This shaft turns a polyimide valve rotor in an oven at up to 300 °C and passes a spring's 110 N to it, so that the rotor lies flat on its seat even when the shaft leans slightly. Measured down from the rotor's back, a 14 mm spring with a 10 mm inside pushes up at 28 mm, a thrust bearing with an 8 mm bore lies from 47 to 52 mm, and a 3 × 24 mm cross pin at 67.5 mm takes the drive from a coupling with an 8.3 mm bore, closed at 74.5 mm. The rotor needs 92 N mm through three 2.6 mm holes at 5.6 mm radius, one of them in line with the cross pin; everything down to the bearing turns in a 16.05 mm bore, below it the shaft passes an 8.5 mm hole from 52 to 60 mm and the cross pin's ends reach out through windows in the wall, spring and bearing should stay much cooler than the oven, and the yearly need is 500.

Pushing and turning are kept apart here. A button 3 mm across and 0.5 mm high pushes on the rotor's middle, so a leaning shaft doesn't lift one edge. The contact carries 110 / 7.07 = 16 MPa. Three 2.5 mm pins, pressed into the head, turn the rotor with 0.1 mm of play. Each carries 92 / (3 × 5.6) = 5.5 N.

Between the 5 mm thick head and the spring's collar, the shaft narrows to a stem 7.95 mm across and 18.5 mm long. Its section is 50 mm², against 191 mm² at the full 15.6 mm, so about a quarter of the heat gets through for the same temperature drop. I turn it from 316 stainless for the same reason.

The head and collar clear the bore by 0.2 mm. Below, the shaft slides in the bearing with 0.05 mm of play. It ends 1 mm short of the coupling's floor, so the spring's force never reaches the coupling.

The model, in OpenSCAD:

```openscad
// Valve shaft. z = 0 is the head's top face, 0.5 mm below the rotor's back.

$fn = 96;
eps = 0.01;

BODY_H = 8;
BODY_BORE = 16;
REGISTER = 1.5;
ROTOR_H = 6;
HEAD_H = 5;
SHAFT_END = -73;
BEARING_BORE = 8;
SLIDE = 0.05;
SHAFT_D = BEARING_BORE - SLIDE;
ROTOR_Z = BODY_H - REGISTER - ROTOR_H;
BUTTON_D = 3;
BUTTON_H = 0.5;
HEAD_Z = ROTOR_Z - BUTTON_H;
HEAD_D = BODY_BORE - 0.4;
DRIVE_PINS_R = 5.6;
STEM_L = 18.5;
SPRING_SEAT = 4;
SPRING_TOP = HEAD_Z - HEAD_H - STEM_L - SPRING_SEAT;
TURN = 60;
PIN_D = 3;
PIN_Z = -67;
DRIVE_D = 2.5;
TIGHT = 0.02;

// Revolves a profile of [diameter, z] points.
module turned(profile) {
    rotate_extrude()
        polygon([for (p = profile) [p[0] / 2, p[1]]]);
}

SHAFT_SIDE = [
    [SHAFT_D - 1, SHAFT_END],
    [SHAFT_D, SHAFT_END + 0.5],
    [SHAFT_D, SPRING_TOP],
    [HEAD_D, SPRING_TOP],
    [HEAD_D, SPRING_TOP + SPRING_SEAT],
    [SHAFT_D, SPRING_TOP + SPRING_SEAT],
    [SHAFT_D, HEAD_Z - HEAD_H],
    [HEAD_D, HEAD_Z - HEAD_H],
    [HEAD_D, HEAD_Z]
];
BUTTON_SIDE = [[BUTTON_D, HEAD_Z], [BUTTON_D, ROTOR_Z]];

module shaft() {
    difference() {
        turned(concat([[0, SHAFT_END]], SHAFT_SIDE, BUTTON_SIDE, [[0, ROTOR_Z]]));

        // Drive pin holes, through the head
        for (i = [0:2])
            rotate([0, 0, 30 + TURN / 2 + i * 120])
                translate([DRIVE_PINS_R, 0, HEAD_Z - HEAD_H - eps])
                    cylinder(d = DRIVE_D - TIGHT, h = HEAD_H + 2 * eps);

        // Cross pin hole, through the shaft
        translate([0, 0, PIN_Z])
            rotate([0, 90, 0])
                cylinder(d = PIN_D - TIGHT, h = SHAFT_D + 2 * eps, center = true);
    }
}

shaft();
```
